A 1.5 kg battery pack, 136 mm wide, 76 mm deep and 66 mm high, with its edges rounded to 3 mm, needs a seat on the flat steel chassis of an indoor robot, and must slide out forward for service. With the pack's centre as datum and y running forward, the chassis has M4 threads at (±79, ±14), shared with the feet of a strap that holds the pack from above, in front and at both sides, and another M4 screw, driven from below, ends level with the surface at (0, 25). Posts of 12 mm stand at (±95, 9) and a cable bushing's edge lies 41 mm behind; braking and driving push the pack with up to 6 N, and the yearly need is 100.

The strap already holds the pack from above, in front and at both sides, so the tray only has to give it a floor and stop it at the rear. That takes one piece of 1.5 mm galvanised sheet, cut by laser, deburred and folded once, with no coating afterwards. The deburring keeps the front edge and the one hole under the pack from cutting the pack's sleeve as it slides.

The rear lip is 14 mm high and stands 0.5 mm behind the pack. Against 6 N it needs no ribs. The front has no lip, so the pack slides straight out once the strap's screws are undone.

The floor is 172 mm wide. That reaches past the screws at ±79 mm and leaves 3 mm to the posts. Its four 4.5 mm holes let the strap's screws clamp strap and tray to the chassis together. A fifth hole at (0, 25) clears the screw end below, so the tray lies flat even if that stands slightly proud.

The part in build123d (millimetres):

```python
"""Battery tray. Open at the front (+Y): with the strap's four screws out, battery and strap slide out forward.
The origin lies below the pack's centre, on the tray's underside."""

from build123d import *

CLEAR = {2.5: 2.9, 3: 3.4, 4: 4.5, 5: 5.5, 6: 6.6, 8: 9, 12: 13.5}  # ISO 273, medium
END_CASTER_Y = 130  # from the robot's middle, as BATTERY_Y is, to the front caster; a screw of its mount ends under the pack
FLANGE_PCD = 38
BATTERY, BATTERY_Y = (136, 76, 66), 86
SHEET_T, BATTERY_PLAY, TRAY_L, TRAY_H = 1.5, 0.5, 172, 14
STRAP_SCREW_X = 79
STRAP_SCREW_PITCH = 28


def both_sides(*points):
    return [(side * x, y) for x, y in points for side in (1, -1)]


def corners(x, y):
    return both_sides((x, y), (x, -y))


def outline(points, plane=Plane.XZ, radii=None):
    """A closed outline; radii rounds the corners that it numbers."""
    with BuildSketch(plane) as sketch:
        Polygon(*points, align=None)
        for k, r in (radii or {}).items():
            fillet(sketch.vertices().sort_by_distance((*points[k], 0))[0], r)
    return sketch.sketch


def holes(sketch_points, d):
    """A sketch of round holes."""
    with BuildSketch() as sketch:
        with Locations(*sketch_points):
            Circle(d / 2)
    return sketch.sketch


STRAP_SCREWS = corners(STRAP_SCREW_X, STRAP_SCREW_PITCH / 2)
BATTERY_REACH = BATTERY[1] / 2 + BATTERY_PLAY + SHEET_T  # to the outside of the tray's lip and of the strap's tongue
TRAY_HOLES = STRAP_SCREWS + [(0, END_CASTER_Y - FLANGE_PCD / 2 - BATTERY_Y)]  # the last clears a screw of the caster mount

front, w, t = BATTERY[1] / 2, BATTERY_REACH, SHEET_T
section = outline([(front, 0), (front, t), (t - w, t), (t - w, TRAY_H), (-w, TRAY_H), (-w, 0)], Plane.YZ, {2: t, 5: 2 * t})
with BuildPart() as tray:
    extrude(section, TRAY_L / 2, both=True)
    extrude(holes(TRAY_HOLES, CLEAR[4]), t, mode=Mode.SUBTRACT)

result = tray.part
```
